An induction motor's rotor has 28 pure aluminium bars in a steel core. A ring at each end must join them electrically.

Sizes in millimetres, z from the bar ends, away from the core:
- Bars: 44 mm² each, from radius 30.74 to 43.49, ending 4 beyond the core. The gap between neighbouring bars is 4.6.
- Four poles, so the ring carries 2.25 times a bar's current.
- The core's outside radius is 44.65; the ring stays within it.
- A shaft collar of radius 25 and a circlip reaching radius 27.8 when spread must pass through.
- 3,510 rpm at rated power, and up to 8,000 with a weakened field; the finished rotor is balanced by adding small weights at both ends.
- 4,000 a year.

At a bar's current density the ring needs 2.25 × 44 = 99 mm². It runs from radius 28 to 43.5 mm and is 11 mm thick: 170 mm² once welded, and still 126 mm² across a balancing hole. Material is 1050, the same pure aluminium as the bars, for low resistance and a sound weld. At 8,000 rpm the centrifugal load stresses the ring to about 4 MPa, and to three times that at the edge of a hole; 1050 softened by welding yields at about 20.

A 45° bevel starts at radius 33.5 mm and opens to 10 mm at the rim. The torch reaches down to the bar ends there, and filler covers the outer 10 mm of each bar's depth. A pilot of radius 30.7 mm slips inside the ring of bars, centres the piece, rests on the core and backs the weld.

Seven M4 holes at radius 35 mm take balancing screws. They lie between bars, so no hole cuts into one. But in the loose ring each would open into the bevel, where filler would run into its thread, and nothing on the round ring would line it up with a gap. So the ring is turned without them. They are drilled and tapped once the core is welded and the resin that locks its bars is baked, in line with the gaps that show between ring and core.

Without the holes the shape is round throughout, so the ring is turned from tube and parted off. The bore of 56 mm lets collar and circlip pass.

The model, in CadQuery:

```python
"""End ring. Lies on the bars' ends at z = 0; its pilot centres it between them, bears on the stack and backs the weld that fills its bevel."""

from math import radians, tan
import cadquery as cq

BAR_OVERHANG = 4  # beyond the stack: room for the welds, and the bars' ends stir the air
END_RING_R, END_RING_T, RING_PILOT_R = (28, 43.5), 11, 30.7
WELD_ROOT_R, WELD_BEVEL = 33.5, 45
WELD_GROOVE_W = (END_RING_R[1] - WELD_ROOT_R) * tan(radians(WELD_BEVEL))
SHAFT_CHAMFER = 0.5


def turned(points):
    """A solid of revolution about z from its (radius, z) outline."""
    return cq.Workplane("XZ").polyline(points).close().revolve(360, (0, 0), (0, 1))


inner, outer = END_RING_R
# The seven M4 balancing holes, at radius 35 and between the bars, are drilled and tapped in the welded and impregnated core
result = turned([(inner, -BAR_OVERHANG), (RING_PILOT_R - SHAFT_CHAMFER, -BAR_OVERHANG), (RING_PILOT_R, SHAFT_CHAMFER - BAR_OVERHANG), (RING_PILOT_R, 0),
                 (WELD_ROOT_R, 0), (outer, WELD_GROOVE_W), (outer, END_RING_T), (inner, END_RING_T)])
```
